Design the slide that takes the thumb's push to a pipette's tip-ejecting collar, with 9 mm of travel. Heights start at the handle's foot, x at the pipette's axis.

- Handle channel: 9.7 mm wide at height 40, between x 11 and 15.2. From 41.5 to its open top at 93.5 it grows from 10.5 to 11.6 mm, its back goes from x 15.9 to 16.8 and its front from x 10.9 to 10.1 at 55.5, then to 9.8 at the top.
- Block in it: 5.6 mm wide, reaching x 13.5 from 64 to 80. Below 64 it reaches x 12.5 and widens to 6.5 mm at its foot, at 55.5.
- Spring: 3.2 mm, at x 11.8, pushing up at 89 with 1.8 to 3.9 N.
- Gears: 7.2 mm across, centred at x 9.8, heights 38 to 47.
- Collar: pushed at 1.6; 6.6 mm wide spigot; 2 mm high heels behind x 13.5; 4.4 mm wide barb reaching x 14.5 at 7.3, unlatched with the slide in place.

Thumb: 25 N. Wiped with 70% ethanol. 50,000 a year.

The slide must stay in when the collar is off, so it carries its own upper stop: a pawl 12 mm long and 1.05 mm thick that catches 0.8 mm under the block. Snapping in strains it by 1.5 × 1.05 × 0.8 / 12² = 0.9%, which moulded ABS takes. A cross wall at height 89 receives the spring and lands on the block 9 mm lower.

The bar is a trough open toward the handle, so the mould's core draws straight out. Up to height 49 it is at most 9.3 mm wide; fully pressed, its wider part still stops above the channel's narrowest point. Beside the gears the side walls are cut back to x = 12, which leaves about 0.5 mm instead of 0.2.

Two legs on the collar see 25 N / 4.1 mm² = 6 MPa. Pressed, the barb's eye shows 1.7 mm below the handle for unlatching. The thumb pad's underside, at 105, stays clear of the channel's top after 9 mm.

The part in CadQuery (millimetres):

```python
"""Ejector pusher."""

from math import radians, tan
import cadquery as cq

DRAFT = 0.01
SHUT_OFF = 3  # degrees of lean on edges where the two halves of a mould meet
HOUSING_X = 16.6
HOUSING_W = 12.5
HOUSING_TAPER = 0.017
HOUSING_WALL = 1.4
CHANNEL_X = 10.7
THROAT = 40
FUNNEL = 1.5
CEILING = 55.5
EJECT_STOP = 80
PAWL, PAWL_X, PAWL_L, PAWL_W = 64, 12.7, 12, 4.8  # the ejector's upper stop
MODULE = 0.7
RING_TEETH = 20
PINION_TEETH = 8
AXLE_X = MODULE * (RING_TEETH + PINION_TEETH) / 2
TEETH_H = 1.2
CARRY_H = 1.2
LOCK_H = 1
BAND = 2.8
RING_PITCH = CARRY_H + LOCK_H + BAND + TEETH_H
UNITS = 38.9
PINION = UNITS - TEETH_H + 0.2
EJECT = 9
PAD, PAD_X, PAD_W = 105, 24.7, 14
PUSHER_INSET, PUSHER_WALL, SHANK = HOUSING_WALL + 0.3, 1.15, THROAT + EJECT  # the shank runs through the throat
RIM, BARB, TAB_W, HEEL_X, HEEL_H = 1.6, 5.7, 4.4, 13.5, 2  # the collar's rim, and its latch above this


def outline(*points):
    """A side view through points (x, z), ready to extrude."""
    return cq.Workplane("XZ").polyline(points).close()


def channel_x(level):
    """The ejector channel's front. Beside the pinion slot it leans out to the throat, and from there falls back to the foot."""
    lean = tan(radians(SHUT_OFF)) * (CEILING - min(max(level, THROAT), CEILING))
    return CHANNEL_X - DRAFT * max(level, CEILING) + lean - DRAFT * max(THROAT - level, 0)


def trough(level, front, inset, r):
    """A section of the ejector housing, or of what lies inset within it."""
    back, half = HOUSING_X + HOUSING_TAPER * level - inset, HOUSING_W / 2 + DRAFT * level - inset
    points = [(front, -half), (back - 0.1, -half + 0.08), (back, 0), (back - 0.1, half - 0.08), (front, half)]
    wire = cq.Wire.makePolygon([cq.Vector(x, y, level) for x, y in points], close=True)
    return wire.fillet2D(r, cq.Workplane(obj=wire).vertices(">>X[-2]").vals())


def pinion_room(grow):
    """Side view of the relief that lets the pusher pass the pinions."""
    low, high = PINION - 1, PINION + 1.5 * RING_PITCH + EJECT
    return outline((AXLE_X + grow, low - 4), (12 + grow, low), (12 + grow, high), (AXLE_X + grow, high + 4), (5, high + 4), (5, low - 4))


def pawl_side(front, back):
    """Side view of the pusher's pawl, which leans in from the back wall; front and back are measured from its inner face."""
    root = PAWL - PAWL_L
    x = HOUSING_X + HOUSING_TAPER * root - PUSHER_INSET - PUSHER_WALL
    return outline((x + front, root - 1), (x + back, root - 1), (x + back, root), (PAWL_X + back, PAWL), (PAWL_X + front, PAWL), (x + front, root))


def pusher_bar(foot, top, front, inset, r, swell=0.1):
    """The pusher's bar follows the housing's taper, but for its shank, which swells only a little from the foot."""
    shank = trough(0, front, inset - swell, r).translate(cq.Vector(0, 0, SHANK))
    sections = [trough(foot, front, inset, r), shank, *(trough(level, front, inset, r) for level in (SHANK + FUNNEL, top))]
    return cq.Workplane(obj=cq.Solid.makeLoft(sections, True))


def pusher_front(grow):
    """Side view of the room in front of the pusher, which clears the channel over its whole travel."""
    edge = [(channel_x(0) + 0.45, -20), (channel_x(0) + 0.45, 0), (channel_x(THROAT) + 0.3, SHANK), *((channel_x(level) + 0.3, level) for level in (CEILING + EJECT, 130))]
    return outline((-20, -20), *((x + grow, level) for x, level in edge), (-20, 130))


pusher = (
    cq.Workplane("XY", origin=(0, 0, PAD))
    .polyline([(8, -PAD_W / 2), (PAD_X, 0.7 - PAD_W / 2), (PAD_X + 0.2, 0), (PAD_X, PAD_W / 2 - 0.7), (8, PAD_W / 2)])
    .close()
    .extrude(6)
    .edges("|Z")
    .edges(">>X[-2]")
    .fillet(4.5)
    .intersect(outline((8, PAD), (26, PAD + 0.3), (26, PAD + 3.2), (8, PAD + 5.2)).extrude(8, both=True))
    .edges("not (|Z or <X)")
    .fillet(1.3)
)
pusher = pusher.union(pusher_bar(RIM + 0.15, PAD + 2, 8, PUSHER_INSET, 0.9))

# Hollow toward the handle, with the wall that bears on the spring and the eye for the collar's barb, which shows under the handle when it is down
pusher = pusher.cut(pusher_bar(RIM, PAD + 2.6, 7, PUSHER_INSET + PUSHER_WALL, 0.3, swell=0.2))
wall = EJECT_STOP + EJECT
pusher = pusher.union(outline((8, wall + 0.04), (15.9, wall - 0.04), (15.9, wall + 2.3), (8, wall + 2.2)).extrude(4.7, both=True))
pusher = pusher.cut(cq.Workplane("XY", origin=(14.5, 0, RIM + BARB)).box(3, TAB_W + 0.8, 3, centered=(True, True, False)))

# A pawl in a window of the back wall snaps under the handle's block and takes the spring's return
pusher = pusher.cut(cq.Workplane("XY", origin=(15, 0, PAWL - PAWL_L)).box(3, PAWL_W + 2, PAWL_L + 1.5, centered=(True, True, False)))
pusher = pusher.union(pawl_side(0, 1.05).extrude(PAWL_W / 2, both=True))
pusher = pusher.cut(pusher_front(0).extrude(8, both=True))

# Legs that stand on the collar's arm, and room for the pinions
pusher = pusher.cut(
    outline((HEEL_X - 0.8, RIM), (HEEL_X - 0.2, RIM + 1), (HEEL_X - 0.2, RIM + HEEL_H + 0.5), (16, RIM + HEEL_H + 0.6), (16, RIM)).extrude(8, both=True)
)
pusher = pusher.cut(pinion_room(0).extrude(8, both=True))

result = pusher
```
